If someone pushes a robot's camera, the worm wheel of its tilt drive must slip at 3 N m instead of breaking. This hub joins wheel and shaft. The shaft is 8 mm with a 0.5 mm deep flat. Measured along it from the wheel's mid-plane, the bronze wheel (bore 26, 8 wide) sits between two friction washers, 26 × 44 × 1 mm. Next on one side come a 2 mm pressure plate, whose 25.2 mm bore has a flat 11.1 mm from the axis, two disc springs of 25.4 mm bore set to 2.74 mm each, and an M25 × 1.5 lock nut 7 mm thick. The springs press with 280 N. On that side a wall stands at 25 mm, and a bracket with a 32 mm hole at 20 mm. The drive works indoors under a cover. One hundred a year are wanted.

Everything on this hub turns about one axis, so it is turned from 6061-T6 bar. Bore, wheel seat, clutch face and thread are cut in one chucking, which keeps the wheel running true to the shaft.

The wheel runs on a seat of 25.97 mm, free to slip in its 26 mm bore. A 44 mm flange, 3 mm thick, backs the first friction washer over its whole face. On the other side the M25 × 1.5 thread ends 20.5 mm from the mid-plane. The stack with its nut needs 19.5 mm, and the end reaches 0.5 mm into the bracket's hole, well short of the wall.

A flat 11 mm from the axis runs along the thread. It holds the pressure plate, so a slipping wheel can't turn the springs and loosen the nut. Beyond the flange a 20 mm collar takes an M4 set screw, with 6 mm of thread, onto the shaft's flat.

The part in FreeCAD (millimetres):

```python
"""Clutch hub."""

import FreeCAD as App
import Part
from FreeCAD import Vector

X = Vector(1, 0, 0)
Z = Vector(0, 0, 1)


def turned(profile):
    """A solid of revolution about z from corners (diameter, z)."""
    points = [Vector(d / 2, 0, z) for d, z in profile]
    face = Part.Face(Part.makePolygon(points + points[:1]))
    return face.revolve(Vector(0, 0, 0), Z, 360)


FACE_W = 8
HUB_LOW, HUB_FLANGE, HUB_TOP, TILT_HUB = -20.5, 8, 18, 20
WHEEL_SCREW = Vector(TILT_HUB / 2, 0, (HUB_FLANGE + HUB_TOP) / 2)
WHEEL_BORE = 26
CLUTCH_D = 44
LINING_T = 1
CLUTCH_FLAT = 1.5
CLUTCH_NUT = (25, 38, 7)
LININGS_Z = (FACE_W / 2, -FACE_W / 2 - LINING_T)
CLUTCH_STEP = LININGS_Z[0] + LINING_T
WHEEL_SEAT_Z = LININGS_Z[1] + 0.5
WHEEL_SEAT = [(CLUTCH_NUT[0], WHEEL_SEAT_Z), (WHEEL_BORE - 0.03, WHEEL_SEAT_Z + 0.5), (WHEEL_BORE - 0.03, CLUTCH_STEP), (CLUTCH_D, CLUTCH_STEP)]
CLUTCH_HUB = [(CLUTCH_NUT[0] - 2, HUB_LOW), (CLUTCH_NUT[0], HUB_LOW + 1), *WHEEL_SEAT, (CLUTCH_D, HUB_FLANGE), (TILT_HUB, HUB_FLANGE), (TILT_HUB, HUB_TOP - 0.5), (TILT_HUB - 1, HUB_TOP)]
SPINDLE_D = 25
SHAFT_D = 8

hub = turned([(SHAFT_D, HUB_LOW), *CLUTCH_HUB, (SHAFT_D, HUB_TOP)])
flat = Part.makeBox(4, SPINDLE_D, WHEEL_SEAT_Z - HUB_LOW, Vector(SPINDLE_D / 2 - CLUTCH_FLAT, -SPINDLE_D / 2, HUB_LOW))
screw_hole = Part.makeCylinder(4 / 2, TILT_HUB / 2, WHEEL_SCREW, -X)

result = hub.cut(flat).cut(screw_hole).removeSplitter()
Part.show(result)
```
